- Holds an umbrella's spring-loaded runner down, and lets it go when a thumb presses a button.
- Datum: the axis of a 2.0 mm pivot pin that crosses a steel tube, 8 mm outside and 7 mm inside, on its centre line. The tube has a 1.5 mm slot along one side, from 13 mm above the pin to 55 mm below.
- Runner: slides on the tube. Its window is 6 mm wide and 10 mm high. When latched, the sill's top is 36 mm below the datum and its inner edge 4.6 mm from the tube's axis. It pulls upward with 38 N.
- Button: centred 50 mm below the datum. Its pocket is 4.7 × 1.4 mm and 6 mm deep, and starts 8 mm from the tube's axis.
- A return spring of 1.0 mm round wire must be held by the lever, inside the tube.
- Pressed, the lever turns 4.3°, and the catch must then clear the sill.
- 200,000 a year.

Everything lies in one plane inside a 1.5 mm slot, so the lever is a flat blank of C45, 1.2 mm thick. It is pierced and blanked, tumbled and zinc plated.

The hook reaches 6.7 mm from the axis and so overlaps the sill by 2.1 mm. Pressed, its point comes in to 4.1 mm, 0.5 clear of the sill. Above it a ramp lets the returning runner push the lever in. The runner pulls outside the pivot and so draws the hook outward, until a tail, 10 mm above the pin, rests on the far side of the bore.

The pivot hole is 2.1 mm. A 4.5 mm high tang fills the button's pocket. The return spring lies in a slit 1.2 mm wide, as wide as the strip is thick so that it can be punched. Dents from both faces close the slit's edges round the wire at two places. The steel is left soft for this.

The model, in FreeCAD:

```python
"""Latch lever. Staked twice from both faces: the dents close the slit's edges round the spring."""

from math import cos, radians, sin, sqrt

import FreeCAD as App
import Part
from FreeCAD import Vector

SHAFT_D = 8
SHAFT_WALL = 0.5
PIN_HOLE = 2.1
PLAY = 0.2  # twice the land between a dent and the slit's edge
HOOK_Z = 180
HOOK_OUT = 2.7
HOOK_H = 8
BUTTON_Z = 166
BUTTON_IN = 8
PIVOT_Z = 216
LEVER_T, LEVER_EYE, LEVER_TAIL, LEVER_SPINE, LEVER_HEEL, LEVER_CORNER, TANG_H, TANG_L = 1.2, 2.9, 10, 2.6, 2, 0.5, 4.5, 6
SLIT, SLIT_L, SLIT_LEAN = Vector(0.7, -5, 0), 7, 6  # the lean keeps the spring from swivelling
SLIT_W, JAW_W, STAKES, STAKE_L, STAKE_GAP, DENT_D, DENT_H = 1.2, 1.8, (1.5, 5.5), 1.5, 0.4, 1, 0.25
LATCH_WIRE = 1


def polar(length, angle):
    return Vector(length * cos(radians(angle)), length * sin(radians(angle)), 0)


BORE_R = SHAFT_D / 2 - SHAFT_WALL
SLIT_WAY = -90 - SLIT_LEAN


def in_slit(along, aside=0):
    return SLIT + polar(along, SLIT_WAY) + polar(aside, SLIT_WAY + 90)


def lever_outline():
    """Corners about the pivot. The runner's pull draws the hook outward, until the tail rests on the shaft's bore."""
    front, hook, tang = 0.1 - SHAFT_D / 2, HOOK_Z - PIVOT_Z, BUTTON_Z - PIVOT_Z
    point, wall, tang_end = -SHAFT_D / 2 - HOOK_OUT, sqrt(BORE_R**2 - LEVER_T**2 / 4), -BUTTON_IN - TANG_L
    tail = [(LEVER_EYE, LEVER_EYE), (wall, LEVER_TAIL - LEVER_SPINE), (wall, LEVER_TAIL), (wall - LEVER_SPINE, LEVER_TAIL), (front, 0)]
    catch = [(front, hook + HOOK_H), (point, hook + LEVER_T), (point, hook), (front, hook)]
    foot = [(front, tang + TANG_H / 2), (tang_end, tang + TANG_H / 2), (tang_end, tang - TANG_H / 2), (front + LEVER_HEEL, tang - TANG_H / 2), (front + LEVER_SPINE, hook)]
    jaws = [(SLIT_L + LATCH_WIRE, -SLIT_W / 2), (-LEVER_CORNER, -SLIT_W / 2), (-LEVER_CORNER, SLIT_W / 2), (SLIT_L, SLIT_W / 2), (SLIT_L, SLIT_W / 2 + JAW_W)]
    return [*[Vector(x, y, 0) for x, y in tail + catch + foot], *[in_slit(*corner) for corner in jaws], Vector(LEVER_EYE, SLIT.y, 0)]


def lever_blank():
    """Lies flat, with its mid-plane at z = 0."""
    corners = lever_outline()
    outline = Part.Face(Part.makePolygon([*corners, corners[0]]))
    blank = outline.translated(Vector(0, 0, -LEVER_T / 2)).extrude(Vector(0, 0, LEVER_T))
    upright = [edge for edge in blank.Edges if edge.BoundBox.ZLength > LEVER_T / 2]
    blank = blank.makeFillet(LEVER_CORNER, upright)
    return blank.cut(Part.makeCylinder(PIN_HOLE / 2, LEVER_T, Vector(0, 0, -LEVER_T / 2)))


def stake_boxes(width):
    return [
        Part.makeBox(STAKE_L, width, LEVER_T, Vector(along - STAKE_L / 2, -width / 2, -LEVER_T / 2))
        for along in STAKES
    ]


# x runs down the slit, y across it
wire = Part.makeCylinder(LATCH_WIRE / 2, SLIT_L, Vector(0, 0, 0), Vector(1, 0, 0))
stakes = Part.makeCompound(stake_boxes(SLIT_W)).cut([*stake_boxes(STAKE_GAP), wire])
stakes = stakes.rotated(Vector(0, 0, 0), Vector(0, 0, 1), SLIT_WAY).translated(SLIT)

dents = [
    Part.makeCylinder(DENT_D / 2, DENT_H, in_slit(along, side * (SLIT_W + DENT_D + PLAY) / 2) + Vector(0, 0, floor))
    for floor in (LEVER_T / 2 - DENT_H, -LEVER_T / 2)
    for along in STAKES
    for side in (1, -1)
]

lever = lever_blank().fuse(stakes.Solids).cut(dents).removeSplitter()

# stand the lever up in the XZ plane
result = lever.rotated(Vector(0, 0, 0), Vector(1, 0, 0), 90)
Part.show(result)
```
